- Carries a robot joint's output angle from the front plate back to a rear encoder, and guards a 9 mm cable bundle from the fast shaft round it.
- Datum: the tube's rear end, z = 0.
- Front plate: 15 H7 bore from z 70.8 to a stop at 75.3, with a 0.3 lead-in.
- Fast shaft: 17 bore, from z 16.6 to 69.8, 3,030 rpm.
- Rear bearing: 15 bore, z 0 to 4; the tube must slide in it.
- Encoder carrier: 15 bore, front face at z 15.6 on a 0.3 shim; an M2.5 set screw at z 10.8, with its tip 7.1 from the axis.
- The output turns at 30 rpm and tilts slightly under load, which bends the front seat to and fro.
- Needed: 2,000 a year.

Between a 9 mm bundle and a 17 bore there are 4 mm a side to share. I give 1 to the cables, 2.5 to the tube's wall and 0.5 to running clearance, hence 11 inside and 16 outside.

Turned 7075-T6 weighs about 21 g here, against 59 g in steel. Black anodising protects the bore from rubbing cables and the rear end where it slides.

The front seat is the tube's only fixed hold and has just 3.9 mm of full contact. I make it 15.07 h7, which is 0.034 to 0.070 tight in the H7 bore, and add retaining compound. Its life under the bending is still to be tested.

The rear 15.9 mm is 14.98, free in both the bearing and the carrier. It ends in a shoulder that sets the shim's height. A milled flat, 4 long and 7.1 from the axis, gives the set screw a positive hold.

The part in CadQuery (millimetres):

```python
"""Output tube."""

import cadquery as cq

HEAD_H = 1.5
COVER_H, HOUSING_H, CARRIER_H, RUNNING_GAP, RING_H, PLATE_H = 25, 20, 8.5, 0.5, 22, 7
Z_COVER = HEAD_H
Z_HOUSING = Z_COVER + COVER_H
Z_CARRIER = Z_HOUSING + HOUSING_H
Z_GAP = Z_CARRIER + CARRIER_H
Z_RING = Z_GAP + RUNNING_GAP
Z_PLATE = Z_RING + RING_H
Z_TOP = Z_PLATE + PLATE_H
Z_RECESS = Z_TOP - 1
BORE_D = 11
PILOT_PLAY = 0.02
PRESS = 0.07
LEAD = 0.3
BREAK = 0.2
PILOT_H = 1.5
Z_SPLINE = Z_GAP - PILOT_H
CAM_H = 7
Z_CAM = Z_SPLINE + 1
B6804, B6702 = (20, 32, 7), (15, 21, 4)
FRONT_SEAL = (B6804[0], 26, 4)
Z_PLATE_HUB = Z_CAM + CAM_H + 1
Z_FRONT_BEARING, SPRING_H = Z_PLATE_HUB + 2, 1.2
Z_SPRING = Z_FRONT_BEARING + B6804[2]
Z_HUB_FLOOR = Z_SPRING + SPRING_H + 0.3 + FRONT_SEAL[2]
TUBE_D, TUBE_SEAT_D, Z_TUBE_END = 16, 15, Z_RECESS - 2
Z_FLOOR = Z_HOUSING - PILOT_H
SHIELD_T = 0.5
Z_SHIELD = Z_FLOOR - SHIELD_T
READER_POST_H, DRIVE_POST_H, READER_T, DRIVE_T = 6, 5, 1.2, 1.6
Z_READER = Z_SHIELD - READER_POST_H - READER_T
Z_DRIVE = Z_READER - DRIVE_POST_H - DRIVE_T
CHIP_H = 0.9
READING_GAP = 0.4
Z_RINGS = Z_READER + READER_T + CHIP_H + READING_GAP
OUTPUT_RING = (23, 36, 1)
OUTPUT_SHIM = (B6702[0], 18, 0.3)
Z_OUTPUT_FLANGE = Z_RINGS + OUTPUT_RING[2]
Z_OUTPUT_FACE = Z_OUTPUT_FLANGE + 1
Z_SET_SCREW = Z_RINGS - 2.8
FLAT_AT = 7.1
FLAT_L = 4
Z_COVER_BOSS = Z_DRIVE - 0.5
Z_TUBE_BEARING = Z_COVER_BOSS - B6702[2]
Z_TUBE = Z_TUBE_BEARING
TUBE = dict(
    bore=[(BORE_D, Z_TUBE_END), (BORE_D, Z_TUBE)],
    rear=[(B6702[0] - PILOT_PLAY, Z_TUBE), (B6702[0] - PILOT_PLAY, Z_OUTPUT_FACE + OUTPUT_SHIM[2]), (TUBE_D, Z_OUTPUT_FACE + OUTPUT_SHIM[2])],
    front=[(TUBE_D, Z_HUB_FLOOR - 1), (TUBE_SEAT_D + PRESS, Z_HUB_FLOOR - 1), (TUBE_SEAT_D + PRESS, Z_TUBE_END)])

tube = (
    cq.Workplane("XZ", origin=(0, 0, -Z_TUBE))
    .polyline([(d / 2, z) for run in TUBE.values() for d, z in run])
    .close()
    .revolve(360, (0, 0, 0), (0, 1, 0))
)
tube = tube.faces("<Z").edges().chamfer(0.5)
tube = tube.faces(">Z").edges(cq.selectors.RadiusNthSelector(0)).chamfer(BREAK)
tube = tube.faces(">Z").edges(cq.selectors.RadiusNthSelector(-1)).chamfer(LEAD)

# flat for the set screw
flat = (
    cq.Workplane("XY", origin=(FLAT_AT, 0, Z_SET_SCREW - Z_TUBE))
    .box(TUBE_D, TUBE_D, FLAT_L, centered=(False, True, True))
)

result = tube.cut(flat)
```
